In the tail of an oil-filled thruster, a spring pushes a piston and its rubber bladder inward to keep the oil above sea pressure. When there is no oil, something must catch them after 10 mm of travel from mid-stroke. Measured from the face of the tail's inner web, the bladder's crown is at 51 mm in mid-stroke. The web is 15 mm thick, has a 25 mm bore and is aluminium. A 10 mm hole, 28 mm from the bore's axis, takes the motor's 4 mm lead through it. The spring still pushes with about 49 N at the stop. Oil must pass freely through the web, and the rubber mustn't be cut. 96 are needed a year.

With 49 N to hold, the stop can be plastic and needs no screws. It is turned from acetal, which is smooth against rubber and springy enough for a press fit.

The seat is 25.09 mm across and enters the web's 25 mm bore for 10 mm, short of its far side. A 28 mm collar, 3 mm thick, lies against the web and takes the spring's push, so the press fit only has to keep the piece from falling out.

From there a 16 mm post reaches 41 mm off the web, exactly where the crown must stop. Its end is rounded 1.5 mm, and the flat that remains presses on the rubber with about 0.7 MPa. An 8 mm hole runs right through, so the stop doesn't close the oil's way through the web while the bladder is off it. While the bladder lies on the post and shuts this hole, as during filling, the oil passes by the lead's hole, which the collar leaves clear.

A sharp mouth of this hole in the post's end could cut the rubber that the spring presses on it. So the mouth is rounded 0.5 mm, though that takes some of the flat and raises the pressure on the rubber from about 0.6 MPa to the 0.7 MPa above.

The model, in FreeCAD:

```python
"""Piston stop. Pressed into the tail's web, it takes the spring's load while the pod is empty. Oil is pumped in by the fill valve until it runs clear
from the bleed screw; that is shut, and 26 ml more lift the piston off this post to mid-stroke.
The web's face is z = 82; the post points down from it, to z = 41."""

import FreeCAD as App
import Part
from FreeCAD import Vector

DOWN = Vector(0, 0, -1)
LEAD_IN = 0.5
DOME_L = 28
DOME_PILOT = 2
PISTON_TRAVEL = 10
STOP_POST = 16
STOP_MOUTH_R = 0.5  # the spring presses the bladder on the hole's mouth
STOP_COLLAR = (28, 3)
WEB_BORE = 25
TAIL_WEB = 82


def half_section(points):
    """The section of a turned piece, as (radius, z)."""
    corners = [Vector(r, 0, z) for r, z in points]
    return Part.Face(Part.makePolygon(corners + corners[:1]))


def turned(points):
    return half_section(points).revolve(Vector(0, 0, 0), Vector(0, 0, 1), 360)


def rims(shape, radius, z):
    """The circular edges of this radius at height z."""
    return [e for e in shape.Edges if isinstance(e.Curve, Part.Circle)
            and abs(e.Curve.Radius - radius) < 0.01 and abs(e.Curve.Center.z - z) < 0.01]


STOP_BORE_D, STOP_BORE_DEPTH = 8, 60

tip, post, collar, seat = DOME_L + DOME_PILOT + 1 + PISTON_TRAVEL, STOP_POST / 2, STOP_COLLAR[0] / 2, WEB_BORE / 2 + 0.045
shoulder, end = TAIL_WEB - STOP_COLLAR[1], TAIL_WEB + 10

stop = turned([(0, tip), (post, tip), (post, shoulder), (collar, shoulder), (collar, TAIL_WEB), (seat, TAIL_WEB), (seat, end - 1), (seat - LEAD_IN, end), (0, end)])
stop = stop.makeFillet(1.5, rims(stop, post, tip))
stop = stop.cut(Part.makeCylinder(STOP_BORE_D / 2, STOP_BORE_DEPTH + 1, Vector(0, 0, end + 1), DOWN))
stop = stop.makeFillet(STOP_MOUTH_R, rims(stop, STOP_BORE_D / 2, tip))

result = stop
Part.show(result)
```
